At one end of an air-driven rotary table, each cylinder bore shares its pressure with a small air passage beside it. One seal has to surround both, between the aluminium body and a flat cover that closes metal to metal.

Take the bore's centre as datum. The bore is 21 mm, with a chamfer out to 22 mm. The passage is 3 mm, with its centre 18.1 mm away. Air must flow freely from one to the other inside the seal. The body's seat is 1.2 mm deep and will follow your outline with 0.1 mm of play. Stay within 14 mm of the bore's centre, or within 4.5 mm of the line from there to the passage's centre, because screw holes and a switch groove lie beyond.

Pressure changes between zero and 1 MPa at every swing. The air carries no oil, the bores are greased, and the room is at 5 to 50 °C. Quantity: 6,000 a year.

Bore and passage share one pressure, so a single keyhole-shaped loop does the work of two rings and leaves the air way open inside. A round O-ring would not hold this outline, with its two inward corners, so the gasket is moulded to shape. Nitrile suits grease, air and this temperature range.

The loop is 1.7 mm wide. Round the bore its inner radius is 11.2 mm, which keeps it on flat metal just outside the 11 mm chamfer. Its outer radius is 12.9 mm. The arm round the passage is 7.4 mm wide outside and 4 mm inside, so the rubber stays clear of the 3 mm hole.

At 1.5 mm thick in a 1.2 mm seat, it is squeezed by 20 per cent when the cover closes. Edges rounded to 0.6 mm make it a bead that presses on a narrow land and has room to spread.

CAD program (build123d, mm):

```python
"""Port gasket."""

import math
from build123d import *

BORE_Y, BORE_Z = 16.5, 18.5  # centres of bore and passage: across from the body's middle, up from its base
PASSAGE_Y = 28
PASSAGE_Z = 32.5
GASKET_T = 1.5
GASKET_W = 1.7
BEAD_R = 0.6
SEAT_PLAY = 0.1
KEYHOLE_R, KEYHOLE_W, KEYHOLE_FILLET = 13, 7.6, 2
KEYHOLE_L = math.hypot(PASSAGE_Y - BORE_Y, PASSAGE_Z - BORE_Z)


def keyhole(grow=0.0):
    """The outline round one bore (at the origin) and its passage (along x)."""
    with BuildSketch() as outline:
        Circle(KEYHOLE_R + grow)
        with Locations((KEYHOLE_L / 2, 0)):
            SlotCenterToCenter(KEYHOLE_L, KEYHOLE_W + 2 * grow)
        fillet([v for v in outline.vertices() if 0 < v.X < KEYHOLE_R + grow - 1e-3 and abs(v.Y) > 1e-3], KEYHOLE_FILLET - grow)
    return outline.sketch


def beaded(outline):
    """A moulded seal of that outline, rounded into a cord so that it seals on a narrow land."""
    with BuildPart() as seal:
        with BuildSketch():
            add(outline)
        extrude(amount=GASKET_T)
        levels = seal.edges().group_by(Axis.Z)
        fillet(levels[0] + levels[-1], BEAD_R)
    return seal.part


with BuildSketch() as outline:
    add(keyhole(-SEAT_PLAY))
    add(keyhole(-SEAT_PLAY - GASKET_W), mode=Mode.SUBTRACT)

result = beaded(outline.sketch)
```
